Two of these hold a battery down in a small vehicle and carry a plate of electronics above it. Heights count from the battery's base, lengths from its middle.

- Battery: 160 mm across the strap, 115 mm high, 6.5 kg. A soft pad on top takes 4 mm when squeezed.
- Two M6 studs with lock nuts, at ±95 mm, rise from the floor at the battery's base.
- Electronics plate: underside at 135 mm, 1.8 kg with its units. It rests on two M4 points per strap, at +6 and −54 mm.
- Kerb jolts of 3 g in any direction, also upward.
- A dry, closed bay.
- Battery and plate must come out from above.
- 240 a year.

Thrown upward at 3 g, battery and electronics pull on each strap with about 122 N. One bent strip can take that and carry the plate as well, so no separate frame is needed.

The strip is S235, 30 mm wide and 2 mm thick. Its legs stand 161 mm apart, 0.5 mm clear of the battery on each side, and its top lies 119 mm up, so the pad is squeezed as intended. The 22 mm feet have 6.6 mm holes at ±95 mm, far enough from the bends for a lock nut and its socket.

Two 7.1 mm holes in the top take pressed-in standoffs for the plate. The one near the middle is the weak section. With the load taken as evenly spread, 122 × 161 / 8 = 2,455 Nmm over 15.3 mm³ gives 160 MPa, below the 235 MPa yield.

It is laser-cut, bent four times to a 2 mm inside radius, and zinc-plated.

The model, in build123d:

```python
"""Battery strap."""

from functools import cache
from build123d import *

SIDES = (-1, 1)
CLEAR = {3: 3.4, 4: 4.5, 5: 5.5, 6: 6.6, 8: 9, 10: 11, 12: 12.5}  # holes for screws
FOAM_SQUEEZE = 2 / 3
BELLY_T = 3
BELLY_Z = 100
BATTERY_SIZE = (260, 160, 115)
PAD_T = 6
CRADLE_T, STRAP_T, BATTERY_STRAP_W, BATTERY_STRAP_X, STRAP_FOOT = 2, 2, 30, 100, 22
BATTERY_Z = BELLY_Z + BELLY_T + CRADLE_T
STRAP_TOP = BATTERY_Z + BATTERY_SIZE[2] + PAD_T * FOAM_SQUEEZE + STRAP_T
BATTERY_BOLTS = [(s * BATTERY_STRAP_X, k * (BATTERY_SIZE[1] / 2 + 15)) for s in SIDES for k in SIDES]
STANDOFF_D = 7.1
STANDOFFS_Y = (6, -54)


def bent(plane, line, t, r):
    """Section of a sheet t thick that lies to the left of a line, bent with the inside radius r."""
    points = [Vector(p) for p in line]
    lefts = [Vector(a.Y - b.Y, b.X - a.X).normalized() for a, b in zip(points, points[1:])]
    pairs = list(zip(lefts[:1] + lefts, lefts + lefts[-1:]))
    others = [p + (m + n) * t / (1 + m.dot(n)) for p, (m, n) in zip(points, pairs)]
    with BuildSketch(plane) as section:
        Polygon(*points, *others[::-1])
        for p, q, (m, n) in list(zip(points, others, pairs))[1:-1]:
            outer, inner = (p, q) if m.cross(n).Z > 0 else (q, p)
            fillet(section.vertices().sort_by_distance(outer)[0], r + t)
            fillet(section.vertices().sort_by_distance(inner)[0], r)
    return section.sketch


@cache
def make_battery_strap():
    leg, high = BATTERY_SIZE[1] / 2 + 0.5, STRAP_TOP - STRAP_T - BATTERY_Z
    line = [(-leg - STRAP_T - STRAP_FOOT, 0), (-leg, 0), (-leg, high), (leg, high), (leg, 0), (leg + STRAP_T + STRAP_FOOT, 0)]
    with BuildPart() as strap:
        extrude(bent(Plane.YZ, line, STRAP_T, STRAP_T), amount=BATTERY_STRAP_W / 2, both=True)
        with Locations([(0, y) for x, y in BATTERY_BOLTS[:2]]):
            Hole(CLEAR[6] / 2, STRAP_T)
        with Locations([(0, y, high) for y in STANDOFFS_Y]):
            Hole(STANDOFF_D / 2, STRAP_T)
    return strap.part


result = make_battery_strap()
```
